On a small plotter, a carriage rolls under and over a 20 mm square slotted rail. Something must halt it before the pen strikes the frame, with only 1 mm to spare.

Measure along the rail from the rear face of the front foot, a flat face square to the rail.

- The carriage's lower wheel is 24 mm in diameter, with its axle 9.94 mm below the rail's underside. It must halt with the axle at 46.1 mm.
- The rail's underside has a slot with a 7.2 mm mouth that takes M4 nuts.
- The carriage's side plate passes 14.5 mm from the rail's centre line, so stay within 13 mm of it.
- The motor pushes with up to 13 N when it runs against the stop.
- The position must not depend on how carefully the part is fitted.
- Yearly need: 400.

A plain block under the rail will do, if the foot places it rather than its screw. I make it long enough to butt on the foot, so the wheel's push goes straight into the foot and can't slide the block along the slot.

The block is 5 mm thick, so its lower edge lies 4.94 mm above the wheel's axle. The 12 mm wheel radius then meets that edge √(12² - 4.94²) = 10.9 mm ahead of the axle. The length is 46.1 - 10.9 = 35.2 mm. Since the wheel touches from below, its push also presses the block up against the rail.

It is 12 mm wide, inside the rail's 20. One 4.5 mm hole, 12 mm from the wheel's end, takes an M4 screw into a slot nut. Upright corners have 0.5 mm chamfers.

It is printed flat and solid in PETG, on the face that lies against the rail.

The model, in build123d:

```python
"""End stop. Lies under a side rail along x, round its screw; it butts on the front foot, which places it.

Drawn upside down, with the screw's axis at the origin: z = 0 is the face against the rail, the foot is toward -x and the wheel toward +x.
"""

from math import cos, radians, sqrt
from build123d import *

SPAN_Y = 408
LEAD_IN = 0.5
M4_CLEAR = 4.5
TAB = 5
RAIL = 20
HALF = RAIL / 2
FOOT_D = 29
BEARING_625 = (5, 16, 5, 8.5)
SHIM_T = 1
WHEEL_D = 24
STOP_W, STOP_SCREW = 12, 12  # front end stop under each side rail, and its screw from the face that the wheel meets
WHEEL_PRELOAD = 0.06
AXLE_OFF = 20 - WHEEL_PRELOAD
SPACER_L = 8
AXLE_WASHER_T = 1
HUB_HALF = SHIM_T / 2 + BEARING_625[2]
PLATE_BACK = HUB_HALF + SPACER_L + AXLE_WASHER_T  # rail's axis to a carriage plate
X_PLATE_T = 7
PEN_PLATE_T = 5
PEN_PLATE_BACK = PLATE_BACK + X_PLATE_T
PEN_PLATE_FRONT = PEN_PLATE_BACK + PEN_PLATE_T
BOSS_H = 3.6
ARM_GAP = 0.6
ARM_REAR = PEN_PLATE_FRONT + BOSS_H + ARM_GAP
RING_BORE_AF = 13
RING_Z = 13.5
PEN_D = 9
THICKEST_PEN = 12  # the pen's holder, a ring with a screw, clamps pens from 7 across to this
PEN_Z, THICKEST_PEN_Z = (RING_Z - (RING_BORE_AF - d) / 2 / cos(radians(30)) for d in (PEN_D, THICKEST_PEN))
Y_FRONT = -SPAN_Y / 2 + HALF + ARM_REAR + THICKEST_PEN_Z + THICKEST_PEN / 2 + 1
STOP_Y = Y_FRONT - sqrt((WHEEL_D / 2) ** 2 - (AXLE_OFF - HALF - TAB) ** 2)
STOP_L = STOP_Y + (SPAN_Y - FOOT_D) / 2

with BuildPart() as stop:
    with BuildSketch() as plan:
        with Locations((STOP_SCREW, 0)):
            Rectangle(STOP_L, STOP_W, align=(Align.MAX, Align.CENTER))
        chamfer(plan.vertices(), LEAD_IN)
        Circle(M4_CLEAR / 2, mode=Mode.SUBTRACT)
    extrude(amount=TAB)

result = stop.part
```
